- Job: the central column of a lamp tower, joining base to cap and carrying the push handle. 200 a year.
- Heights in mm from its lower end. It stands between two seats 1,570 apart.
- End sockets, bore 100.25, cover its first and last 100. Each holds it with M5 screws at 30°, 150° and 270°, at 53 and 87 from the end.
- Handle sleeve, bore 100.4: M5 screws at 90°, 210° and 330°, at 612 and 725. It is slid on from the top.
- O-rings in sockets and sleeve must seal on its surface.
- Cables run up inside; two wires enter at 90°, height 702, through a 6 mm hole.
- Load: 250 N sideways at 702.
- It stands in strong ultraviolet light and is wiped with disinfectant.

The sockets and O-rings call for a round, smooth outside of 100 mm over the full length. An extruded 6063 tube, cold drawn to h11 and polished, gives that without turning 1.57 m of metal, and aluminium is not harmed by the light. Disinfectant is another matter: chlorine and strong alkali pit bare aluminium, also where the O-rings seal. The polished tube has nothing against that, and must be clear anodised, 15 µm thick, after the last polishing, with the tapped holes plugged so that the screws still earth it. That layer lasts only near neutral, and strong alkali and chlorine bleach eat through it too: the tower's instructions must therefore allow only disinfectants without chlorine, of pH 5 to 8.

Bending asks little. 250 N acts 602 mm above the lower socket: 150 N m, which is 7 MPa with a 3 mm wall.

The screws ask more than that wall can give, since 3 mm holds fewer than four turns of an M5 thread. The die therefore adds six lands inside, 10 mm wide and 8 mm thick with the wall, one at each screw direction. That gives ten turns, and the rest of the tube stays thin. The space between opposite lands is 84 mm, ample for the cables.

After sawing, the cross holes are drilled and tapped, and the polishing then breaks their edges, which the O-rings pass. The wires' hole goes through the land at 90 degrees.

The model, in CadQuery:

```python
"""Core."""

import cadquery as cq

SLIT_ANGLES = tuple(range(30, 390, 60))
LOWER_TOP = 273
CORE_D, CORE_WALL, CORE_LAND_W, CORE_LAND_T = 100, 3, 10, 8  # cold drawn to 100 h11
SOCKET_ROWS = (58, 92)
CORE_SEAT = 5
SPOKE_ANGLES, HANDLE_SCREW_ANGLES = (270, 30, 150), (90, 210, 330)
HANDLE_Z = 980
HANDLE_SLEEVE_Z = 870
HANDLE_ROWS = (20, 133)
STOP_ANGLE = 90
CONDUIT_BORE = 6
TOP_Z = 1853
CORE_Z = LOWER_TOP + CORE_SEAT
CORE_L = TOP_Z - CORE_SEAT - CORE_Z


def radial(diameter, angle, z):
    """A drill through the wall and its land, pointing outward."""
    return (
        cq.Workplane("YZ", origin=(CORE_D / 2 - CORE_LAND_T - 2, 0, z))
        .circle(diameter / 2)
        .extrude(CORE_LAND_T + 4)
        .rotate((0, 0, 0), (0, 0, 1), angle)
    )


SOCKET_SCREWS = [(a, z) for a in SPOKE_ANGLES for row in SOCKET_ROWS for z in (LOWER_TOP + row, TOP_Z - row)]
HANDLE_SCREWS = [(a, HANDLE_SLEEVE_Z + row) for a in HANDLE_SCREW_ANGLES for row in HANDLE_ROWS]


def core_tube():
    """A tube with six lands inside, thick enough to tap."""
    lands = (
        cq.Workplane("XY")
        .polarArray(CORE_D / 2 - CORE_LAND_T / 2, SLIT_ANGLES[0], 360, 6)
        .rect(CORE_LAND_T, CORE_LAND_W)
        .extrude(CORE_L)
    )
    room = (
        cq.Workplane("XY")
        .circle(CORE_D / 2 - CORE_WALL)
        .extrude(CORE_L)
        .cut(lands)
        .edges("|Z")
        .filter(lambda e: abs(e.Center().y) > 1)
        .fillet(1.5)
    )
    return cq.Workplane("XY").circle(CORE_D / 2).extrude(CORE_L).cut(room)


core = core_tube()
for a, z in SOCKET_SCREWS + HANDLE_SCREWS:
    core = core.cut(radial(5, a, z - CORE_Z))
core = core.cut(radial(CONDUIT_BORE, STOP_ANGLE, HANDLE_Z - CORE_Z))  # for the two wires

result = core
```
